This is the fixed half of a 20 mm hand-driven slide in a probe positioner. It sits on a clamp block and guides a moving table above it.

Datum: the feed screw's axis, at the middle of the clamp's length; x across, y along.

- Clamp top: 8 mm below the axis, from x = −8 to 18.5 mm, and 38 mm along y. Tapped M2.5 at (6.9, 6), (6.9, −12) and (−5, −14); 2 mm dowels stand 2 mm proud at (14, ±13).
- Table: 37 mm wide, with a 60° dovetail 24 mm wide at its tip, from 3 mm above the axis to 2 mm below.
- Gib on the −x flank: 1.6 mm thick along x, which is 1.39 mm square to its faces, pushed by two M2.5 set screws 20 mm apart.
- Nuts on the M6 screw: 9.12 mm wide, reaching 4.7 mm below the axis and 24 mm in from y = 19. They must not turn. Two M2 screws hold the outer one, at x = ±6.4, 5.5 mm below the axis; a spring presses the rear one inward. A 7 mm stop washer on the screw's end runs in the channel, up to the rear nut.
- Vernier on the +x side: two M1.6 screws, 33 mm apart.
- Load: 3 N m about y. Saline splashes. 150 a year.

Straight guiding comes first, so the base is milled from C360 brass bar with all guiding faces cut in one set-up, then nickel plated against saline.

The block is 37 mm wide, like the table, and 38 mm long, like the clamp. Its channel follows the dovetail with 0.04 mm of play on the fixed flank, and 1.7 mm of room along x for the gib's 1.6 mm on the other. The floor lies 2.3 mm below the axis, 0.3 mm clear of the dovetail's tip, so the flanks guide. Along its middle a groove 7.4 mm wide, down to 3.8 mm below the axis, clears the 7 mm stop washer by 0.2 mm at the sides and 0.3 mm below. The screw head at x = −5 juts into this groove, but stays 3.65 mm from the axis, 0.15 mm clear of the washer. The 3 N m moment is 125 N across the 24 mm dovetail, spread over 38 mm of length.

A keyway 9.2 mm wide and 25.6 mm long stops both nuts from turning and leaves the rear one room to follow wear. It leaves 3.2 mm of brass below it.

The three fixing screws go in from the channel. Their counterbores sink the heads 0.1 mm below its floor, so the table passes over them. The end away from the nut has a 0.5 mm lead-in for the dovetail.

The model, in CadQuery:

```python
"""Y base, the carriage of the code. From the screw's axis: x across, y down toward the clamp, z along; z = 0 is the nut end, at y = 19 in the brief."""

from math import radians, tan
import cadquery as cq

PLAY = 0.04  # in running fits, here added to the channel
LEAD_IN = 0.3
EDGE = 0.5
PITCH = {1.6: 0.35, 2: 0.4, 2.5: 0.45, 3: 0.5, 4: 0.7, 5: 0.5, 6: 1, 8: 1}  # ISO metric coarse, but M5 and M8 are fine
REAM_STOCK, REAM_ROOM = 0.2, 0.5
CLEARANCE = {2: 2.2, 2.5: 2.7, 3: 3.2, 4: 4.3}  # ISO 273 fine
CAP_SEAT = {2.5: 4.8, 3: 5.8, 4: 7.4}  # counterbores for ISO 4762
DOWEL_D, DOWEL_PROUD = 2, 2  # ISO 2338, shut in at both ends
CAP_D = 2.5
CAP_GRIP = 3.1
STRIP_SCREW = 1.6
CLAMP_L = 38
DOVE_ANGLE = 60
Y_DOVE_W = 24
DOVE_TIP = 2
SHOULDER = -3
DOVE_LAND = 0.2
CHANNEL_FLOOR, SCREW_WAY_W, SCREW_WAY_FLOOR, KEY_W, KEY_FLOOR, KEY_R = 2.3, 7.4, 3.8, 9.2, 4.8, 1.6
CARRIAGE_L = 37  # only places the gib screws here; this base is CLAMP_L long
LIP_Y = -0.4
GIB_T = 1.6
GIB_GAP = 0.1
GIB_SCREW = 2.5
GIB_PITCH = 20
NUT_L = 10
TAKE_UP_L = 6
EAR_AT = (6.4, 5.5)
NUT_SCREW, NUT_SCREW_DEPTH = 2, 4.6
SPRING_L = 8
NUT_SET_L = NUT_L + SPRING_L + TAKE_UP_L
KEY_L = NUT_SET_L + KEY_R
TABLE_W = 37
Y_BASE_LOW = 8
BASE_SCREWS = [(6.9, 6), (6.9, -12), (-5, -14)]  # in plan on the clamp block
BASE_DOWELS = [(14, 13), (14, -13)]
SHORT_SCREWS = 33


def field(x0, x1, y0, y1):
    return cq.Workplane("XY").center((x0 + x1) / 2, (y0 + y1) / 2).rect(x1 - x0, y1 - y0)


def flank(width, y):
    """Half the width of a dovetail at height y."""
    return width / 2 - (DOVE_TIP - y) / tan(radians(DOVE_ANGLE))


def channel_sides(width, y):
    """Both flanks of a carriage at height y; the gib lies on the -x side, away from the vernier."""
    half = flank(width, y) + PLAY
    return -(half + GIB_T + GIB_GAP), half


def channel(dove_w, length):
    """The room in a carriage: dovetail, gib and screw."""
    (mouth0, mouth1), (floor0, floor1) = channel_sides(dove_w, SHOULDER), channel_sides(dove_w, CHANNEL_FLOOR)
    return (
        cq.Workplane("XY")
        .polyline([(mouth0, SHOULDER), (mouth1, SHOULDER), (floor1, CHANNEL_FLOOR), (floor0, CHANNEL_FLOOR)])
        .close()
        .extrude(-length)
        .union(field(mouth0 - DOVE_LAND, mouth1 + DOVE_LAND, SHOULDER, 0).extrude(-length))
        .union(field(-SCREW_WAY_W / 2, SCREW_WAY_W / 2, 0, SCREW_WAY_FLOOR).extrude(-length))
    )


def channel_mouth(dove_w, z):
    """What a slide passes as it enters a carriage: lips, flanks and floor."""
    lip = SHOULDER + PLAY
    (lip0, lip1), (floor0, floor1) = channel_sides(dove_w, lip), channel_sides(dove_w, CHANNEL_FLOOR)
    points = [
        (-dove_w, 2 * SHOULDER),
        (dove_w, 2 * SHOULDER),
        (dove_w, lip),
        (lip1, lip),
        (floor1, CHANNEL_FLOOR),
        (floor0, CHANNEL_FLOOR),
        (lip0, lip),
        (-dove_w, lip),
    ]
    return cq.Wire.makePolygon([cq.Vector(x, y, z) for x, y in points], close=True)


def channel_lead_in(dove_w, length):
    """The slide goes in at the end away from the nut."""
    room = channel_mouth(dove_w, EDGE - length)
    mouth = room.offset2D(EDGE, "intersection")[0].translate(cq.Vector(0, 0, -EDGE))
    return cq.Workplane(obj=cq.Solid.makeLoft([room, mouth], True))


def keyway():
    """Keeps both nuts from turning, and leaves the take-up nut a few tenths to follow the wear."""
    return (
        cq.Workplane("XZ")
        .center(0, (2 * KEY_R - KEY_L) / 2)
        .rect(KEY_W, KEY_L + 2 * KEY_R)
        .extrude(-KEY_FLOOR)
        .edges("|Y")
        .fillet(KEY_R)
    )


GIB_SEATS = [(s * GIB_PITCH - CARRIAGE_L) / 2 for s in (-1, 1)]

base = (
    field(-TABLE_W / 2, TABLE_W / 2, SHOULDER + PLAY, Y_BASE_LOW)
    .extrude(-CLAMP_L)
    .cut(channel(Y_DOVE_W, CLAMP_L))
    .cut(channel_lead_in(Y_DOVE_W, CLAMP_L))
    .cut(keyway())
)

# nut screws
ears = [(-EAR_AT[0], EAR_AT[1]), EAR_AT]
base = (
    base.copyWorkplane(cq.Workplane("XY"))
    .pushPoints(ears)
    .hole(NUT_SCREW, NUT_SCREW_DEPTH)
    .pushPoints(ears)
    .hole(NUT_SCREW - PITCH[NUT_SCREW], NUT_SCREW_DEPTH + 1.5 * PITCH[NUT_SCREW])
)

# gib screws
base = (
    base.copyWorkplane(cq.Workplane("ZY", origin=(-TABLE_W / 2, 0, 0)))
    .pushPoints([(-CLAMP_L - z, LIP_Y) for z in GIB_SEATS])
    .hole(GIB_SCREW, TABLE_W / 2 + channel_sides(Y_DOVE_W, LIP_Y + GIB_SCREW / 2)[0] + GIB_T)
)

# vernier
base = (
    base.copyWorkplane(cq.Workplane("YZ", origin=(TABLE_W / 2, 0, 0)))
    .pushPoints([(LIP_Y, (s * SHORT_SCREWS - CLAMP_L) / 2) for s in (-1, 1)])
    .hole(STRIP_SCREW, TABLE_W / 2 - channel_sides(Y_DOVE_W, LIP_Y)[1] + 0.6)
)

# screws
base = (
    base.copyWorkplane(cq.Workplane("XZ", origin=(0, CHANNEL_FLOOR, 0)))
    .pushPoints([(x, y - CLAMP_L / 2) for x, y in BASE_SCREWS])
    .cboreHole(CLEARANCE[CAP_D], CAP_SEAT[CAP_D], Y_BASE_LOW - CHANNEL_FLOOR - CAP_GRIP)
)

# An m6 dowel is pressed into the H7 hole of one piece and slips into the other.
slip_d, slip_depth = DOWEL_D + 0.03, DOWEL_PROUD + 0.2
dowels = [(y - CLAMP_L / 2, x) for x, y in BASE_DOWELS]
base = (
    base.copyWorkplane(cq.Workplane("ZX", origin=(0, Y_BASE_LOW, 0)))
    .pushPoints(dowels)
    .hole(slip_d, slip_depth)
    .pushPoints(dowels)
    .cskHole(round(slip_d - REAM_STOCK, 1), round(slip_d + 2 * LEAD_IN, 1), 90, slip_depth + REAM_ROOM)
)

result = base
```
